A camera board in a robot's skull has a 10 × 2.5 mm ribbon that crosses its edge midway between two screw holes 54 mm apart, at right angles to their line, and the ribbon must be pressed onto the board so that no pull reaches its socket. M2.5 × 20 screws come down through the holes, pass 13.2 mm of boards and spacer, and end in standoffs with 5 mm of thread. From the line of the holes, the board's edge is 3.5 mm away on one side, and chips come within 3 mm on the other, up to 20 mm from the middle. Ten a year.

Two screws 54 mm apart have to press on a ribbon in the middle, so this is a small beam. It is 5 mm wide, which leaves 0.5 mm to the chips. Between the screws it is 6 mm high; at the 3 mm of its ends, the ribbon's channel would leave only 0.7 mm of it.

The ends stay at 3 mm for the screws' sake: 20 − 13.2 − 3 leaves 3.8 mm of thread in the standoffs. They are round bosses of 6.5 mm, which stay inside the board's edge and carry the heads.

The ribbon lies in a channel 10.4 mm wide and 2.3 deep. That squeezes it by 0.2 mm while the bar itself rests on the board, so tightening the screws further can't crush it. The channel's edges are rounded by 0.8 mm where the ribbon bends away.

It is printed in PA12 powder, which doesn't conduct and needs no tooling. But such prints are only true to about 0.3 mm, which is more than the squeeze: a channel that comes out 2.6 deep doesn't touch the ribbon, and a pull would reach the socket. So the channel of each bar is measured before it is fitted, and where it is deeper than 2.3 mm, the bar's underside is rubbed down flat on abrasive paper until it is 2.3. With 0.3 mm off the ends, the screws reach 4.1 mm into the standoffs, which have 5.

The part in CadQuery (millimetres):

```python
"""Ribbon clamp."""

import cadquery as cq

CLEARANCE = {2: 2.4, 2.5: 2.9, 3: 3.4, 4: 4.5, 5: 5.5}
SPACER_THREAD = 2.5
CAMERA_HOLES = (44, 54)
RIBBON_W = 10
RIBBON_CORES = 4
RIBBON_T = RIBBON_W / RIBBON_CORES
BAR_W, BAR_BOSS, BAR_FOOT, BAR_RIB, BAR_SQUEEZE = 5, 6.5, 3, 6, 0.2  # a bar on each camera board's front screws presses the ribbon onto the board
ABOVE = (True, True, False)


def ribbon_bar(boss, rib):
    """It lies across a ribbon, on the camera board's two front holes."""
    span = CAMERA_HOLES[1]
    ends = cq.Workplane("XY").pushPoints([(0, -span / 2), (0, span / 2)])
    channel = cq.Workplane("XY").box(BAR_W, RIBBON_W + 0.4, RIBBON_T - BAR_SQUEEZE, centered=ABOVE)
    return (
        cq.Workplane("XY")
        .box(BAR_W, span, boss, centered=ABOVE)
        .union(ends.circle(BAR_BOSS / 2).extrude(boss))
        .union(cq.Workplane("XY").box(BAR_W, span - BAR_BOSS, rib, centered=ABOVE))
        .cut(channel)  # the ribbon's channel; where a print's is deeper, the underside is rubbed down to this depth
        .edges("|Y")
        .edges(cq.selectors.BoxSelector((-BAR_W, -1, RIBBON_T / 2), (BAR_W, 1, RIBBON_T)))
        .fillet(0.8)
        .cut(ends.circle(CLEARANCE[SPACER_THREAD] / 2).extrude(boss))
    )


result = ribbon_bar(BAR_FOOT, BAR_RIB)
```
